Two large angular contact bearings, back to back, carry a robot joint. Their preload depends on a gap that varies from unit to unit. One ring must fill it.

- The ring slips over a ground seat of 155.02 mm.
- On one side is the flange's shoulder, flat from 155.42 to 171 mm. At its foot the seat has an undercut 1.2 mm wide and 0.3 mm deep, with a corner radius of 0.5 mm.
- On the other is the bearing's inner ring, flat from 156.6 to 171.4 mm.
- The gap is measured at assembly and lies between 1.0 and 1.4 mm, usually near 1.2 mm.
- Axial load: up to 30 kN. The ring is clamped and turns with both neighbours.
- Fixed parts begin at 188 mm diameter.
- 5,000 a year, spread over the thicknesses.

Only the thickness sets the preload, so the part is a flat ring in graded thicknesses, 1.2 mm in the middle. A thicker one pushes the inner rings closer together and raises the preload.

It is stamped from hard spring strip and ground to its grade. Grinding makes the faces parallel, and the hard strip keeps its thickness under clamping.

The bore of 155.4 mm slips over the seat with 0.38 mm of play. The outside, 171 mm, ends with the shoulder's flat, so the face is backed out to its rim. On about 3,700 mm² of contact, 30 kN makes 8 MPa.

Both bore edges have a chamfer, 0.6 mm wide on the face and 0.3 mm deep in the bore, measured after grinding. With square edges the ring may not lie flat: when the play lets the bore touch the seat, the edge reaches 0.2 mm into the shoulder's corner radius, which stands 0.04 mm high there. That tilts the ring and upsets the preload. A thin ring can sink into the undercut too, and so lie at most 0.19 + 0.3 = 0.49 mm off centre. A chamfer of 0.4 mm would then still reach 0.1 mm into the radius; with 0.6 mm the face stays 0.1 mm clear of it. The contact with the bearing stays the same, as its flat begins only at 156.6 mm, where the chamfer ends.

CAD program (FreeCAD, mm):

```python
"""Preload spacer."""

import FreeCAD as App
import Part
from FreeCAD import Vector

MAIN_BORE = 155
SPACER_ID, SPACER_OD, SPACER_T = MAIN_BORE + 0.4, 171, 1.2  # graded from 1 to 1.4 to set the preload
inside = SPACER_ID
outside = SPACER_OD
thickness = SPACER_T
CHAMFER_W, CHAMFER_DEPTH = 0.6, 0.3  # on the face and in the bore, after grinding: clears the shoulder's corner radius

# half section, with both bore edges chamfered
section = Part.Face(Part.makePolygon([
    Vector(inside / 2, 0, CHAMFER_DEPTH),
    Vector(inside / 2 + CHAMFER_W, 0, 0),
    Vector(outside / 2, 0, 0),
    Vector(outside / 2, 0, thickness),
    Vector(inside / 2 + CHAMFER_W, 0, thickness),
    Vector(inside / 2, 0, thickness - CHAMFER_DEPTH),
    Vector(inside / 2, 0, CHAMFER_DEPTH),
]))
ring = section.revolve(Vector(0, 0, 0), Vector(0, 0, 1), 360)

result = ring
Part.show(result)
```
